When an unladen lift mast brakes, its inner frame can rock forward off its head rollers, and a small part on each fixed upright has to catch it. It sits on a 14 mm steel flange with an M8 thread, facing a bright steel track 11 mm away that slides past at 75 mm/s and extends 24 mm to one side of the thread's axis and 16 mm to the other. Contact is brief, at an estimated 1.5 kN; the part should stay usable after several millimetres of wear and be changed with one screw. Two per truck make 300 a year.

Steel on steel would scuff the track, so the pad is the part that wears: phosphor bronze, turned from bar.

It is 10.7 mm thick. That leaves 0.3 mm to the track, so it touches only when the frame rocks and doesn't drag in normal lifting.

The body is 36 mm across, but a 2 mm chamfer brings the working face down to 32 mm. Its radius of 16 mm ends exactly at the track's nearer edge, so the whole face bears when the pad is new. The ring of contact is about 550 mm², and 1.5 kN gives 2.7 MPa.

One countersunk M8 screw holds it through the middle. The head lies 4 mm below the face, which is the depth that may wear before steel could meet steel. An M8 x 16 then reaches 9 mm into the flange. It is the pad's only screw, but as drawn the pad can't be changed with one screw: the head faces the track, which covers it at every lift height, so the inner frame must first be freed from its lift cylinders and chains and lifted clear on a crane. The track needs a 20 mm hole, deburred, 48 mm above its lower end, where no roller runs. At full lift, with the frame propped, the hole faces the head: a long ball-ended key reaches the screw, which comes out through the hole, and the pad slides down past the track's end.

The part in CadQuery (millimetres):

```python
"""Thrust pad. Touches only when the empty mast rocks toward the nose; its screw lies under the depth that may wear."""

import cadquery as cq

PAD_D = 36
PAD_T = 10.7
PAD_WEAR = 4
CLEAR = {3: 3.4, 4: 4.5, 5: 5.5, 6: 6.6, 8: 9, 10: 11, 12: 13.5, 16: 17.5, 20: 22}
SUNK_HEAD = 2.24


head, hole, seat = SUNK_HEAD * 8, CLEAR[8], PAD_T - PAD_WEAR
pad = (
    cq.Workplane("XZ")
    .moveTo(hole / 2, 0)
    .lineTo(PAD_D / 2, 0)
    .lineTo(PAD_D / 2, PAD_T - 2)
    .lineTo(PAD_D / 2 - 2, PAD_T)
    .lineTo(head / 2, PAD_T)
    .lineTo(head / 2, seat)
    .lineTo(hole / 2, seat - (head - hole) / 2)
    .close()
    .revolve(360, (0, 0, 0), (0, 1, 0))
)

result = pad
```
